- Closes the underside of a drone's left wing between root and rotor boom, after spars and wires are laid in.
- Datum: root leading edge, x forward, z up from the chord line; y from the centre plane.
- Recess in the wing: x -274 to -12, y 145 to 503.5, flat floor at z 3.
- The outside must continue the wing's lower surface, which lies between z -9 and -2 there.
- Spar tubes above it: 14 mm at x -67 and 12 mm at x -209, both centred at z 10.
- The wing above is hollow too; its foam ribs, 6 mm thick and centred at y 205, 278 and 350, end at z 3 and are glued to the cover, except from x -146 to -92, where the wire duct cuts them back to z 18.
- A frame, 78 x 82 mm, at x -127, y 452 must stay free; it is glued to the wing and takes a screwed lid.
- From x -220 to -54 the recess runs on inboard, up to the root rib's edge at y 142.
- Air loads at 25 m/s, and rain. One per aircraft, 400 aircraft a year.

The cover is a large, thin panel, 5 to 12 mm thick, that finishes an aerofoil. Moulded bead foam matches the wing's weight and surface. The mould parts on the flat upper face, which is also the glue face.

That face at z 3 just meets the underside of the 14 mm tube, so the cover closes its channel. Solid strips lie under the tubes, 22 mm wide under the main one and 20 mm under the rear one. The rear tube's underside is at z 4, so its strip backs it up only where glue fills the 1 mm between them.

Elsewhere the foam is hollowed to a 4 mm skin. Ribs 6 mm thick, a 5 mm land round the edge and a border round the frame stay solid; behind the frame this border is only 3 mm wide, the narrowest part of the glue face. The rear edge is so thin that little can be taken out there.

From x -220 to -54 the inboard end runs 3 mm further, to y 142, and fills the recess up to the root rib. A 78 x 82 mm opening leaves the frame free.

The model, in CadQuery:

```python
"""Inner cover left."""

import math
import cadquery as cq

SKIN = 4
FOAM_RIB = 6
CHORD, THICKNESS, CAMBER, TRAILING_EDGE = 310, 0.12, 0.04, 3.0  # section
WING_ROOT_Y = 142
MAIN_SPAR_X, REAR_SPAR_X = -67, -209
SPAR_D, SLEEVE_D = 12, 14
TENON_Y = 132
COVER_X = (-274, -12)
COVER_Z = 3
GLUE_LAND = 5
JUNCTION_AT = (-127, 452)
JUNCTION_BAY = (62, 66)
WING_RIBS = (205, 278, 350)  # of foam, between the hollows
FRAME_RIM = 8
BOOM_Y = 518
BOOM = 25
CHEEK_T = 2
CHEEK_X = (-220, -54)

COVER_Y = (WING_ROOT_Y + 3, BOOM_Y - BOOM / 2 - CHEEK_T)


def about(middle, size):
    return middle - size / 2, middle + size / 2


def block(x, y, z=(-20, 40)):
    """A box between two values of each coordinate."""
    return cq.Workplane("XY", origin=(x[0], y[0], z[0])).box(
        x[1] - x[0], y[1] - y[0], z[1] - z[0], centered=False
    )


def aerofoil_point(t):
    """A point of the four-digit section, from the lower trailing edge (-1) round the nose (0) to the upper one (1)."""
    s = t * t
    half = 5 * THICKNESS * CHORD * (0.2969 * abs(t) - 0.126 * s - 0.3516 * s**2 + 0.2843 * s**3 - 0.1036 * s**4) + TRAILING_EDGE * s / 2
    line = CAMBER * CHORD * (1 - ((s - 0.4) / (0.4 if s < 0.4 else 0.6)) ** 2)
    return -CHORD * s, line + math.copysign(half, t)


# The wing has a constant section along this cover
wing_skin = (
    cq.Workplane("XZ", origin=(0, WING_ROOT_Y, 0))
    .spline([aerofoil_point(k / 12) for k in range(-12, 13)], parameters=list(range(25)))
    .close()
    .extrude(-(BOOM_Y - WING_ROOT_Y))
)

# The hollows between ribs and spar beds, partly in the wing and partly in its covers
along = (WING_ROOT_Y, BOOM_Y)
wing_bays = (
    block(
        (COVER_X[0] + GLUE_LAND, COVER_X[1] - GLUE_LAND),
        (COVER_Y[0] + GLUE_LAND, COVER_Y[1] - GLUE_LAND),
    )
    .cut(block(about(MAIN_SPAR_X, SLEEVE_D + 2 * SKIN), along))
    .cut(block(about(REAR_SPAR_X, SPAR_D + 2 * SKIN), along))
    .cut(
        block(
            (REAR_SPAR_X + 40, MAIN_SPAR_X),
            (JUNCTION_AT[1] - JUNCTION_BAY[1] / 2 - FRAME_RIM - GLUE_LAND, BOOM_Y),
        )
    )
)
for y in WING_RIBS:
    wing_bays = wing_bays.cut(block((-CHORD, 0), about(y, FOAM_RIB)))
for z in (-SKIN, SKIN):
    wing_bays = wing_bays.intersect(wing_skin.translate((0, 0, z)))

# The cover's plan, with a tongue into the root rib
inner_cover_room = (
    cq.Workplane("XY", origin=(0, 0, COVER_Z))
    .polyline(
        [
            (COVER_X[0], COVER_Y[0]),
            (CHEEK_X[0], COVER_Y[0]),
            (CHEEK_X[0], TENON_Y - 1),
            (CHEEK_X[1], TENON_Y - 1),
            (CHEEK_X[1], COVER_Y[0]),
            (COVER_X[1], COVER_Y[0]),
            (COVER_X[1], COVER_Y[1]),
            (COVER_X[0], COVER_Y[1]),
        ]
    )
    .close()
    .extrude(-23)
)

junction_frame = (
    cq.Workplane("XY", origin=(*JUNCTION_AT, 10))
    .rect(JUNCTION_BAY[0] + 2 * FRAME_RIM, JUNCTION_BAY[1] + 2 * FRAME_RIM)
    .extrude(-30)
    .edges("|Z")
    .fillet(4)
)

result = wing_skin.intersect(inner_cover_room).cut(junction_frame).cut(wing_bays)
```
